We need a member that props a bearing pad on a frame's side wall. Take the floor under the bearing's axis as datum, x to the rear and z up.

Below, it continues a hollow post of 80 x 40 mm tube with a 4 mm wall. The post's front face is at x = 300, and its open top rises from z = 455 at the front toward the rear at 20.4 degrees. The post is vented near its foot. Above, it meets the underside of the pad, which starts at (21, 778) and rises to the rear at 50 degrees. The pad reaches 45 mm inward from the wall's inner face, and the member lies against that face. The wall is 15 mm S235 plate up to z = 900; it bears the pad too, and its front edge is flush with the member's front.

The bearing brings up to 19 kN. Keep its front in line with the post's front corner and the pad's lower end, because a table swings past there. 240 a year, painted, in a welding shop.

Carrying on with the post's own section, 80 x 40 x 4 mm S235 tube, lets the two ends meet wall to wall. The 40 mm side fits under the 45 mm that the pad offers.

The front face runs from (300, 455) to (21, 778): 426 mm long, leaning 40.8 degrees from upright. The lower cut takes half that lean, 20.4 degrees, which matches the post's top. The upper cut is 50 - 40.8 = 9.2 degrees off square, so it lies flat against the pad.

This tube can't hold the bearing alone. Taken straight down, the 19 kN acts 340 mm ahead of the middle of the tube's foot: 6.5 kN m on a section modulus of 16.2 cm³ makes 400 MPa, and S235 yields at 235. So the tube must be welded to the wall along its front and rear, and the wall carries the bending. Below the pad's upper end, at x = 124, the wall is 241 mm deep, and 2.4 kN m bends it at 16 MPa. One 426 mm seam with a 3 mm throat would pass on the whole 19 kN at 15 MPa. The load also acts 160 mm ahead of the seam's middle, and those 3.0 kN m add 34 MPa at its ends. That makes 49 MPa at most, so there is plenty in hand for the welds.

Two mitred saw cuts make the piece. It needs no vent, since its inside opens into the post, and the air heated by welding leaves through the post's hole.

The part in build123d (millimetres):

```python
"""Strut, drawn upright along z.

The origin is the lower end of its front face, midway across the 40 mm side. In the frame that point lies at x = 300, z = 455, and the tube leans 40.8 degrees to the front.
"""

import math
from build123d import *

PIVOT_Z = 900
KNEE_X = 300
KNEE_Z = 455
POST_W = 40
POST_D = 80
POST_WALL = 4
POST_R = 8
SEAT_ANGLE = 50
SEAT_L = 160
SEAT_T = 30
SEAT_DROP = 65


def polar(r, angle):
    return r * math.cos(math.radians(angle)), r * math.sin(math.radians(angle))


def turned_by(point, angle):
    return polar(math.hypot(*point), math.degrees(math.atan2(point[1], point[0])) + angle)


def under_seat(along):
    x, z = turned_by((along, -SEAT_DROP - SEAT_T), SEAT_ANGLE)
    return x, PIVOT_Z + z


CHIN = under_seat(-SEAT_L / 2)
STRUT_L = math.dist(CHIN, (KNEE_X, KNEE_Z))
STRUT_LEAN = math.degrees(math.atan2(KNEE_X - CHIN[0], CHIN[1] - KNEE_Z))  # from upright


def rounded(*points):
    """A polygon; a third number rounds that corner."""
    with BuildSketch() as sketch:
        Polygon(*[p[:2] for p in points], align=None)
        for x, y, r in (p for p in points if len(p) == 3):
            fillet(sketch.vertices().sort_by_distance((x, y, 0))[0], r)
    face = sketch.face()
    return face if face.normal_at().Z > 0 else -face


def box_section(w, h, wall, r):
    with BuildSketch() as sketch:
        RectangleRounded(w, h, r)
        RectangleRounded(w - 2 * wall, h - 2 * wall, r - wall, mode=Mode.SUBTRACT)
    return sketch.sketch


def mitred_tube(length, start, end):
    """A post along z whose front face, at x = 0, has this length; its ends rise toward +x by the angles given."""
    rise = [POST_D * math.tan(math.radians(a)) for a in (start, end)]
    with BuildPart() as tube:
        extrude(Pos(POST_D / 2, 0, -POST_D) * box_section(POST_D, POST_W, POST_WALL, POST_R), length + 2 * POST_D)
        extrude(Plane.XZ * rounded((0, 0), (POST_D, rise[0]), (POST_D, length + rise[1]), (0, length)), POST_W, both=True, mode=Mode.INTERSECT)
    return tube.part


STRUT = (STRUT_L, -STRUT_LEAN / 2, SEAT_ANGLE - STRUT_LEAN)

result = mitred_tube(*STRUT)
```
